A bridge rectifier loses 20 W under the front right corner of a 2.28 mm steel deck, and this part between them must spread that heat over the deck, so that the junction stays below 150 °C in still air at 40 °C. Heat-conducting silicone bonds the part to the deck and to the rectifier. From the core's centre, with right and rear positive, the deck spans -86 to 75 by at least -95 to 95 mm; the rectifier is 28.6 mm square, centred at (52.5, -79.5) on an M4 screw, and wire ties pass through 3 x 5 mm slots at x = 8, 17 and 26 on y = -70 and at x = -25.5 and -16.5 on y = 70. Also under the deck are brackets beyond 50 mm left and right, up to 47.7 mm front and rear, capacitor ties from x = 33 at y = -42.5 to 44.5, a nut at (-21.5, -86.5) and an earth screw at (-48, -6); the core's top is 34 mm below the deck, and 3,000 are made a year.

Steel alone carries heat poorly sideways, so the deck would stay cool while the rectifier overheats. A flat sheet of nearly pure aluminium, 3.04 mm thick, conducts 3.04 x 220 / (2.28 x 50) = 5.9 times as well as the deck. I estimate the junction at about 130 °C with it and 185 °C without, to be tested.

The outline runs between the other parts under the deck. From the rectifier's corner it runs inward about 45 mm wide or more, then opens into a field 72 mm wide that reaches almost to the rear edge. Its edges stay 1.3 mm off the front right bracket and 1 mm off the capacitor's tie slots, and a step in the front left corner goes round the rail's nut.

It has one 4.5 mm hole for the rectifier's screw and five slots that match the deck's wire ties. About 31 mm stays open above the core for rising air.

A flat part at 3,000 a year is laser cut without a tool. It is anodised black, as bare aluminium radiates little heat.

CAD program (CadQuery, mm):

```python
"""Heat spreader."""

import cadquery as cq

SIDES = (-1, 1)
M4_CLEAR = 4.5
WIRE_TIES, WIRE_TIE_SPAN, WIRE_TIE_SLOT = [(12.5, -70), (21.5, -70), (-21, 70)], 9, (3, 5)  # middles of the ties, distance between a tie's two slots, size of a slot
BRIDGE_AT = (52.5, -79.5)
SPREADER_T, SPREADER = 3.04, [(-14, -94), (67, -94), (67, -49), (49, -49), (32, -43), (32, 88), (-40, 88), (-40, -78), (-14, -78)]
WIRE_TIE_SLOTS = sorted({(x + i * WIRE_TIE_SPAN / 2, y) for x, y in WIRE_TIES for i in SIDES})

slots = (
    cq.Workplane("XY")
    .pushPoints(WIRE_TIE_SLOTS)
    .rect(*WIRE_TIE_SLOT)
    .extrude(SPREADER_T)
    .edges("|Z")
    .fillet(1)
)

spreader = (
    cq.Workplane("XY")
    .polyline(SPREADER)
    .close()
    .extrude(SPREADER_T)
    .edges("|Z")
    .fillet(2)
    .faces(">Z")
    .workplane(origin=(0, 0, 0))
    .pushPoints([BRIDGE_AT])
    .hole(M4_CLEAR)
    .cut(slots)
)

result = spreader
```
